One end of a slide's toothed belt has to be tied to the moving table by this part. The datum is the table's middle, with z = 0 at the belt's mid-height and x toward the motor. The belt is 9 mm wide and stands on edge, its back at y = -8.5 and its cords at y = -7.6. It ends under a clamp block centred at x = 46.5, 19 mm long and 19.6 mm high, which has M3 threads at z = ±6.5.

The table offers a flat roof at z = 7.5, with M4 threads at x = 6 and 17, y = 0. The roof ends at x = 34. Side walls stand at y = ±10.5, and the body's floor is at z = -12. The belt's other strand passes at y = 6 to 8.5 and must stay free. The belt is tensioned to 80 N a strand, and a stalled motor adds up to 144 N along x. We build 3,000 slides a year.

The belt pulls along x beside a flat roof, so an angle does the job: one leg screwed under the roof, the other upright along the belt's back. It is laser-cut from 1.5 mm DC01, bent once and zinc-plated, with no press tool to pay for.

The upright leg lies in the direction of the pull. Its narrowest part, just before the clamp, is 12.8 by 1.5 mm. There tension and motor together, 224 N, give 12 MPa in tension, 19 MPa from pulling 3.4 mm above the strip's middle and 75 MPa from the cords lying 1.6 mm off the sheet's middle. The sum is under 110 MPa, against a yield of at least 140.

Past the roof's end the leg widens into an ear as high as the clamp, with a relief cut between ear and bend. The ear's holes at z = ±6.5 keep the M3 screws 0.5 mm clear of the belt's edges. The top leg ends at y = 5, short of the free strand, and the upright clears the side wall by 0.5 mm.

The model, in build123d:

```python
"""Belt holder right. An angle under the table's roof, toward the motor: the belt pulls along its upright leg."""

from math import pi, radians, tan
from build123d import *

LEAD = 48
BELT_Z = 14.5
CLEAR = {3: 3.4, 4: 4.5, 5: 5.5}
DRILL_POINT = 140
TUNNEL_Z = 22
BELT_PITCH = 3
BELT_BACK = 1.24
CORD_LINE = 0.38
PITCH_R = LEAD / (2 * pi)
PULLEY_R = round(PITCH_R - CORD_LINE, 2)
BACK_R = PULLEY_R + BELT_BACK
BRACKET_T, BRACKET_R, BRACKET_EDGE_Y, BRACKET_X = 1.5, 1.5, 5, (1, 35)
BRACKET_SCREW_X, RELIEF = (6, 17), 1.5
CLAMP_X = 46.5
CLAMP_TEETH = 6
CLAMP_H = 19.6
CLAMP_SCREW_Z = 6.5
CLAMP_L = CLAMP_TEETH * BELT_PITCH + 1
Y = Vector(0, 1, 0)
Z = Vector(0, 0, 1)


def outline(corners):
    """A polygon through (u, v) or (u, v, corner radius)."""
    points = [c[:2] for c in corners]
    if sum(a[0] * b[1] - a[1] * b[0] for a, b in zip(points, points[1:] + points[:1])) < 0:
        points.reverse()
    with BuildSketch() as sketch:
        Polygon(*points, align=None)
        for u, v, radius in (c for c in corners if len(c) == 3):
            fillet(sketch.vertices().sort_by_distance((u, v, 0))[0], radius)
    return sketch.sketch


def holes(points, way, d, depth, lead_in=0, pointed=False):
    """Cuts holes from the points along the way, with a chamfered mouth or a drill's point."""
    for point in points:
        mouth = Plane(point, z_dir=way)
        add(Solid.make_cylinder(d / 2, depth, mouth), mode=Mode.SUBTRACT)
        if lead_in:
            add(Solid.make_cone(d / 2 + lead_in, d / 2, lead_in, mouth), mode=Mode.SUBTRACT)
        if pointed:
            add(Solid.make_cone(d / 2, 0, d / 2 / tan(radians(DRILL_POINT / 2)), mouth.offset(depth)), mode=Mode.SUBTRACT)


def belt_holder_leg():
    """The corners of the upright leg from its bend on, with the ear for the clamp; z = 0 is the middle of the belt."""
    (x0, x1), top, bend = BRACKET_X, CLAMP_H / 2, TUNNEL_Z - BELT_Z - BRACKET_T - BRACKET_R
    heel, tip = CLAMP_X - CLAMP_L / 2, CLAMP_X + CLAMP_L / 2
    return [(x0, bend), (x0, -top, 1), (tip, -top, 1), (tip, top, 1), (heel, top, 1), (heel, bend - RELIEF, 0.9), (x1, bend - RELIEF, 0.9), (x1, bend)]


(x0, x1), roof, back = BRACKET_X, TUNNEL_Z - BELT_Z, -BACK_R - BRACKET_T
angle = outline([(BRACKET_EDGE_Y, roof - BRACKET_T), (BRACKET_EDGE_Y, roof), (back, roof, BRACKET_R + BRACKET_T),
                 (back, 0), (-BACK_R, 0), (-BACK_R, roof - BRACKET_T, BRACKET_R)])
leg = outline(belt_holder_leg())
with BuildPart() as holder:
    extrude(Plane.YZ.offset(x0) * angle, x1 - x0)
    extrude(Plane.XZ.offset(BACK_R) * leg, BRACKET_T)
    holes([(x, 0, roof) for x in BRACKET_SCREW_X], -Z, CLEAR[4], BRACKET_T)
    holes([(CLAMP_X, back, z) for z in (-CLAMP_SCREW_Z, CLAMP_SCREW_Z)], Y, CLEAR[3], BRACKET_T)

result = holder.part
```
